An adjusting screw sets the spring of a pump's pressure limiter, and this part carries the spring's force, up to 0.9 kN, to the screw and keeps the oil, at about 2 bar, from leaking out along its thread. Measured inward from the outer end of the cap that houses it, the screw's tip stands at 13 mm and can move from 10.5 to 14; a wall with a 4.2 mm hole ends at 16; from there an 18 mm bore runs on, with a 1.5 mm air vent in its side at 17; and the spring, 17 mm outside and 10.2 inside, ends at 24. It moves only when a fitter changes the setting, between -25 and 90 °C, and 3,000 are made a year.

From screw tip to spring there are 11 mm, which I divide into a thin pin and a sealed disc. The pin is 4 mm across, to pass the 4.2 mm hole, and 5.5 mm long. The disc's back then stands at 18.5 mm and meets the wall just as the screw reaches its outer limit. At 0.9 kN the pin bears 72 MPa.

The disc is 5.5 mm thick and 17.9 mm across. Its groove is 2 mm wide and 15.5 mm at the root, for a 15.5 x 1.5 O-ring squeezed by 17%. It starts 2.5 mm from the back, so the ring stays clear of the vent even when the disc rests on the wall. A 9.7 mm spigot centres the spring.

Since it moves only during setting, it needs no hardening: 11SMnPb30, turned from bar, is enough.

CAD program (FreeCAD, mm):

```python
"""Cut-off plunger. z = 0 is the disc's back, 18.5 mm in from the cap's outer end; z runs inward, toward the spring."""

import FreeCAD as App
import Part
from FreeCAD import Vector

CUTOFF = dict(length=37.5, bore=18)
SEAT_Z = 24.5
ADJUSTER_TIP = 13
PLUNGER_Z = 18.5
PLUNGER_T, PLUNGER_PIN = 5.5, 4
CUTOFF_SPRING = (3.4, 17, 6.5, 45.5, SEAT_Z + CUTOFF["length"] - PLUNGER_Z - PLUNGER_T)


def spigot_r(spring):
    return spring[1] / 2 - spring[0] - 0.25


PLUNGER_GROOVE = (2.5, 4.5, 1.25)  # from, to, depth below the bore's wall


def plunger_profile(stage, spring):
    r, spigot, (low, high, deep) = stage["bore"] / 2 - 0.05, spigot_r(spring), PLUNGER_GROOVE
    root, pin, tip = stage["bore"] / 2 - deep, PLUNGER_PIN / 2, ADJUSTER_TIP - PLUNGER_Z
    return [(0, PLUNGER_T + 3), (spigot - 0.5, PLUNGER_T + 3), (spigot, PLUNGER_T + 2.5), (spigot, PLUNGER_T), (r, PLUNGER_T), (r, high), (root, high), (root, low), (r, low),
            (r, 0.5), (r - 0.5, 0), (pin, 0), (pin, tip + 0.3), (pin - 0.3, tip), (0, tip)]


profile = plunger_profile(CUTOFF, CUTOFF_SPRING)

outline = Part.makePolygon([Vector(x, 0, z) for x, z in profile + profile[:1]])
piece = Part.Face(outline).revolve(Vector(0, 0, 0), Vector(0, 0, 1), 360)

result = piece
Part.show(result)
```
